A ball screw's fixed bearings need holding in their housing, and the plates that carry the motor need a centre on the screw. One part should do both. Datum: the housing's end face and the screw's axis.

The bearings sit in a 32 mm bore, and the last outer ring ends 2 inside the face. Their inner rings, 19.5 in outside diameter, turn with the screw, and so does a 22 mm locknut that stands 3 to 11 outside the face. M4 threads in the face lie 14.5 each way from the axis. Two plates, 8 thick each and bored 52, are stacked on the face and must both be centred. A turning pulley begins 22 from the face.

Thrust reaches 2,070 N in either direction, and the belt pulls 200 N sideways. Light oil, indoors. 600 a year.

Every working diameter must run true to the screw, so this is a turned part. Spigot, rim and bore are cut in one chucking from C45 steel; the back is then faced, the screw holes drilled and the part blackened.

The spigot is 2.8 mm long for a ring that lies 2 mm deep. The flange therefore stays 0.8 mm off the housing, and all the screw force goes into the outer rings. If the flange touched first, the bearings could shift under thrust.

The 26 mm bore clears the turning locknut by 2 mm all round and touches only the outer ring.

The flange is 14 mm thick, so its 51.94 mm rim reaches 14.8 mm from the face: through the first plate and 6.8 mm into the second. It ends 7 mm short of the pulley. The four M4 heads are sunk 6 mm, which leaves 8 mm under each head. At peak each screw takes 2,070 / 4 = 520 N.

The part in build123d (millimetres):

```python
"""Bearing retainer. Its spigot clamps the outer rings; its rim is the pilot of the two drive-end plates.
z runs along the screw's axis, out of the housing; z = 0 is the spigot's tip, 2 inside the housing's end face."""

import math
from build123d import *

CLEAR = {3: 3.4, 4: 4.5, 5: 5.5, 6: 6.6}
HEAD_ROOM = {3: 6.5, 4: 8, 5: 9.5, 6: 11}
LEAD_IN = 0.5


def square(half, u=0, v=0):
    """The corners of a square hole pattern."""
    return [(u + a * half, v + b * half) for a, b in ((-1, -1), (1, -1), (1, 1), (-1, 1))]


FIXED_BEARING, FIXED_W = (12, 19.5, 32), 10  # 7201 B: bore, inner ring, outside, and width
BORE_DEPTH = 22
RETAINER_D, RETAINER_T, RETAINER_BORE, RETAINER_GAP = 52, 14, 26, 0.8
RETAINER_SPIGOT = BORE_DEPTH - 2 * FIXED_W + RETAINER_GAP
RETAINER_SCREWS, RETAINER_GRIP = square(14.5), 8
DOWN = (Align.CENTER, Align.CENTER, Align.MAX)
FACING = {"+Z": (0, 0, 0), "-Z": (180, 0, 0), "+Y": (-90, 0, 0), "-Y": (90, 0, 0), "+X": (0, 90, 0)}


def at(x, y, z, facing="+Z"):
    """A place whose z axis faces that way."""
    return Location((x, y, z), FACING[facing])


def on(facing, level, places):
    """Places on a face: level is its coordinate, and each place gives the other two."""
    k = "XYZ".index(facing[1])
    return [at(*p[:k], level, *p[k:], facing) for p in places]


def outline(corners, plane=Plane.XZ):
    """A sketch through corners (u, v) or (u, v, radius)."""
    with BuildSketch(plane) as sketch:
        Polygon(*[c[:2] for c in corners], align=None)
        for r in sorted({c[2] for c in corners if len(c) > 2}):
            fillet([v for v in sketch.vertices() if any(c[2:] == (r,) and math.dist(c[:2], (v.X, v.Y)) < 1e-6 for c in corners)], r)
    return sketch.sketch


def bored(places, d, depth):
    """Plain holes and counterbores."""
    with Locations(*places):
        Cylinder(d / 2, depth, align=DOWN, mode=Mode.SUBTRACT)


def retainer_profile():
    spigot, pilot, top = FIXED_BEARING[2] / 2 - 0.03, RETAINER_D / 2 - 0.03, RETAINER_SPIGOT + RETAINER_T
    return [(RETAINER_BORE / 2, 0), (spigot - LEAD_IN, 0), (spigot, LEAD_IN), (spigot, RETAINER_SPIGOT), (pilot - LEAD_IN, RETAINER_SPIGOT),
            (pilot, RETAINER_SPIGOT + LEAD_IN), (pilot, top - LEAD_IN), (pilot - LEAD_IN, top), (RETAINER_BORE / 2, top)]


with BuildPart() as retainer:
    revolve(outline(retainer_profile()), Axis.Z)
    bored(on("+Z", RETAINER_SPIGOT + RETAINER_T, RETAINER_SCREWS), CLEAR[4], RETAINER_T)
    bored(on("+Z", RETAINER_SPIGOT + RETAINER_T, RETAINER_SCREWS), HEAD_ROOM[4], RETAINER_T - RETAINER_GRIP)

result = retainer.part
```
